In the planetary gearbox of a conveyor drum motor, one piece has to carry the four planets of the first stage and drive the five of the second. It turns at about 310 rpm in oil, on a standing steel stub 17 mm across, between two steel shims 24 mm across with 16.7 mm between them.

Zero is the face of the shim on the motor's side. Toward the motor, the four planets' hubs begin at 8.2 mm. They run on 6 mm steel pins with tails 8 mm long, 30 mm from the axis. Away from the motor, the five driven planets lie between 4.5 and 16.5 mm, also 30 mm from the axis. They have 20 teeth of module 1.5 and 20°, which get thinner toward the motor by 0.6° a side. The surrounding ring is 94 mm across inside.

A jam puts 4.5 Nm through the piece. It should run quietly. We build 20,000 drums a year, with one in each.

Carrier and sun turn together, so I mould them as one piece in glass-filled nylon. That saves a joint, and the teeth need no cutting.

The sun has 20 teeth. In a jam each of its five meshes takes 4.5 / (0.015 x 5) = 60 N. Over a 12 mm face that is 60 / (12 x 1.5) x a form factor of about 3 = 10 MPa. Its teeth thicken toward the motor by 0.6° a side. They leave the mould that way, and match the planets along the whole face.

The bore clears the stub by 0.2 mm at the radius and widens toward the sun's end for draft. It also cores the sun to a wall of about 4 mm under the teeth.

Four bosses stand on a 3 mm plate, with blind holes 8 mm deep in which the pins bottom, so every pin ends at the same height. A ring-shaped rib joins the bosses against the pins' side load, 4.5 / (0.03 x 4) = 38 N each. It stays 1 mm below their tops, clear of the planets.

CAD program (CadQuery, mm):

```python
"""First carrier.

z = 0 is the plate's face on the sun's side, and +z points to the motor. The brief's zero, the face of the motor-side shim, is at z = 3.
"""

from math import acos, cos, degrees, pi, radians, sin, tan
import cadquery as cq

JOURNAL = 17
MODULE, PRESSURE, BACKLASH, TOOTH_DRAFT = 1.5, 20, 0.2, 0.6
SUN_Z = 20
PLANET_Z = 20
PLANETS = 4
SECOND_W = 12
PIN_D = 6
PIN_TAIL = 8
RUN = 0.2
GAP = 1.5
WALL = 3
CARRIER_D = 76
CARRIER_H = 11
ORBIT = MODULE * (SUN_Z + PLANET_Z) / 2
DRAFT = tan(radians(1))


def polar(radius, angle):
    return radius * cos(radians(angle)), radius * sin(radians(angle))


def revolved(*corners):
    """A solid about z, from its section's corners: (r, z)."""
    return cq.Workplane("XZ").polyline(corners).close().revolve(360, (0, 0, 0), (0, 1, 0))


def gear(teeth, grow=0):
    """Outline of involute teeth with round roots, the first on +x, grown all round by grow."""
    angle, pitch_r = radians(PRESSURE), MODULE * teeth / 2
    base = pitch_r * cos(angle)
    thick = MODULE * pi / 2 - BACKLASH / 2 + 2 * grow / cos(angle)
    root, tip = pitch_r - 1.25 * MODULE + grow, pitch_r + MODULE + grow
    low, high = max(base, root + 0.3 * MODULE), tip

    def flank(r, middle, side):
        roll = acos(base / r)
        return polar(r, middle + side * degrees(thick / 2 / pitch_r + tan(angle) - angle - tan(roll) + roll))

    step, mid = 360 / teeth, (2 * low + high) / 3
    outline = cq.Workplane("XY").moveTo(*flank(low, 0, -1))
    for a in [k * step for k in range(teeth)]:
        outline = (
            outline.threePointArc(flank(mid, a, -1), flank(high, a, -1))
            .threePointArc(polar(tip, a), flank(high, a, 1))
            .threePointArc(flank(mid, a, 1), flank(low, a, 1))
            .threePointArc(polar(root, a + step / 2), flank(low, a + step, -1))
        )
    return outline.close().val()


def drafted_gear(wide_end, narrow_end, teeth):
    """The sun's long teeth, thickest at wide_end. The planets that it drives have matching draft, so they bear along the whole face."""
    grow = abs(wide_end - narrow_end) / 2 * tan(radians(TOOTH_DRAFT))
    sections = [
        gear(teeth, grow=side * grow).moved(cq.Location((0, 0, z)))
        for z, side in ((wide_end, 1), (narrow_end, -1))
    ]
    return cq.Workplane(obj=cq.Solid.makeLoft(sections, True))


def carrier(count, sun):
    """A plate with the next stage's sun behind, and bosses in front in whose blind holes the pins bottom."""
    plate = cq.Workplane(obj=cq.Solid.makeCone(CARRIER_D / 2, CARRIER_D / 2 - 0.1, WALL))
    boss = cq.Solid.makeCone(PIN_D / 2 + WALL, PIN_D / 2 + WALL - 0.1, CARRIER_H - WALL)
    bosses = (
        cq.Workplane("XY", origin=(0, 0, WALL))
        .polarArray(ORBIT, 0, 360, count)
        .eachpoint(lambda loc: boss.moved(loc), True)
    )
    rib = revolved((ORBIT - 1.3, WALL), (ORBIT + 1.3, WALL), (ORBIT + 1.15, CARRIER_H - 1), (ORBIT - 1.15, CARRIER_H - 1))  # rib from boss to boss
    pins = (
        cq.Workplane("XY", origin=(0, 0, CARRIER_H))
        .polarArray(ORBIT, 0, 360, count)
        .circle(PIN_D / 2)
        .extrude(-PIN_TAIL)
    )
    return plate.union(bosses).union(rib).union(sun).cut(pins)


def carrier_bore(low, high):
    """It runs on the gear shaft's stub, between shims."""
    r = JOURNAL / 2 + RUN
    return revolved((0, low), (r + (high - low) * DRAFT * 0.6, low), (r, high), (0, high))


end = -GAP - SECOND_W
result = carrier(PLANETS, drafted_gear(0, end, SUN_Z)).cut(carrier_bore(end, WALL))
```
